Background: a small gearmotor raises a crawler's camera arm through a worm and a bronze toothed sector. The arm must stay where it stops, with the motor off.

Positions count along the worm's axis from the sector's axis.

- Sector: part of a 50-tooth wheel, normal module 1.25, pitch radius 31.33, its axis 40 mm from the worm's. One turn moves it by one tooth.
- Front bearing 8 x 22 x 7, from 37.5 to 44.5 ahead.
- Rear bearing 12 x 24 x 6, from 37.5 to 43.5 behind. The worm enters from this end through a 22.5 mm bore.
- Motor shaft: 6 mm, two flats 4 mm apart over its last 7 mm, its tip 42.5 behind. It should give torque only.
- Thrust 670 N in a collision; motor torque 1.2 N m.
- Grease, closed case; 60 a year.

A single start with a lead of 3.94 mm on a pitch diameter of 17.3 mm climbs at 4.1 degrees. Friction above about 0.07 then holds the arm, so no brake is needed.

The sliding thread wants a hard, smooth flank against bronze. I turn the worm from 42CrMo4, chase the thread with a form tool, then harden and polish it and grind the journals. At 60 a year a lathe is enough.

The thread is 24 mm long and 19.8 mm across, so it passes the 22.5 mm bore. The shank beside it is 13.6 mm, just under the thread's root, which lets the tool run out. Thrust, side force and motor torque bend the worm with about 8 N m, or 34 MPa on that shank.

Behind the rear bearing the 12 mm journal runs on 5 mm. A slot in it, 4.1 wide and 6.5 deep, slides over the motor's flats and leaves 0.5 mm at their tip, so no thrust reaches the gearhead.

The part in build123d (millimetres):

```python
"""Worm. One right-hand start, hardened; a slot in its tail takes the flats of the motor's shaft, 1 short of their shoulder."""

import math
from build123d import *

LEAD_IN = 0.4
B6901 = (12, 24, 6)
B608 = (8, 22, 7)
SLIDE_FIT = 0.02
WORM_M, WORM_RATIO, WORM_CENTRES, WORM_HELIX, WORM_L = 1.25, 50, 40, 4.1, 24  # self-locking
SECTOR_R = WORM_M * WORM_RATIO / 2 / math.cos(math.radians(WORM_HELIX))
WORM_R, WORM_LEAD = WORM_CENTRES - SECTOR_R, 2 * math.pi * SECTOR_R / WORM_RATIO
WORM_BEARING_X = 37.5
WORM_SHANK_R, WORM_TAIL, WORM_SLOT, WORM_BACKLASH = 6.8, WORM_BEARING_X + B6901[2] + 5, (4.1, 6.5), 0.1
DOWN = (Align.CENTER, Align.CENTER, Align.MAX)


def outline(plane, *corners):
    """A polygon; a corner's third number is its chamfer, or, if negative, its radius."""
    points = []
    for before, corner, after in zip(corners[-1:] + corners, corners, corners[1:] + corners[:1]):
        here = Vector(corner[:2])
        if len(corner) > 2 and corner[2] > 0:
            points += [here + (Vector(other[:2]) - here).normalized() * corner[2] for other in (before, after)]
        else:
            points.append(here)
    with BuildSketch(plane, mode=Mode.PRIVATE) as shape:
        with BuildLine():
            Polyline(*points, close=True)
        make_face()
        for u, v, size in (c for c in corners if len(c) > 2 and c[2] < 0):
            fillet(shape.vertices().sort_by_distance((u, v, 0))[0], -size)
    return shape.sketch


def half_section(*corners):
    """The (radius, z) outline of a turned piece."""
    return outline(Plane.XZ, *corners)


def worm_section(stock=0):
    tip, nose, front, rear = WORM_R + WORM_M, -WORM_BEARING_X - B608[2], (B608[0] - SLIDE_FIT) / 2 + stock, (B6901[0] - SLIDE_FIT) / 2 + stock
    return half_section((0, nose), (front, nose, LEAD_IN + stock), (front, -WORM_BEARING_X), (5.5, -WORM_BEARING_X), (5.5, 2 - WORM_BEARING_X), (WORM_SHANK_R, 2 - WORM_BEARING_X),
                        (WORM_SHANK_R, -WORM_L / 2), (tip, -WORM_L / 2, 1.5), (tip, WORM_L / 2, 1.5), (WORM_SHANK_R, WORM_L / 2), (WORM_SHANK_R, WORM_BEARING_X),
                        (rear, WORM_BEARING_X), (rear, WORM_TAIL, 0.5 + stock), (0, WORM_TAIL))


tip, root = WORM_R + WORM_M, WORM_R - 1.25 * WORM_M
half_gap = [WORM_LEAD / 4 + WORM_BACKLASH / 2 + (r - WORM_R) * math.tan(math.radians(20)) for r in (root, tip + 0.2)]
with BuildPart(mode=Mode.PRIVATE) as groove:
    with BuildLine():
        Helix(WORM_LEAD, WORM_LEAD, WORM_R)
    sweep(half_section((root, -half_gap[0]), (tip + 0.2, -half_gap[1]), (tip + 0.2, half_gap[1]), (root, half_gap[0])), is_frenet=True)
with BuildPart() as worm:
    revolve(worm_section(), Axis.Z)
    for k in range(-4, 4):
        add(Pos(0, 0, k * WORM_LEAD) * groove.part, mode=Mode.SUBTRACT)
    with Locations((0, 0, WORM_TAIL)):
        Box(WORM_SLOT[0], 2 * WORM_SHANK_R, WORM_SLOT[1], align=DOWN, mode=Mode.SUBTRACT)

result = worm.part
```
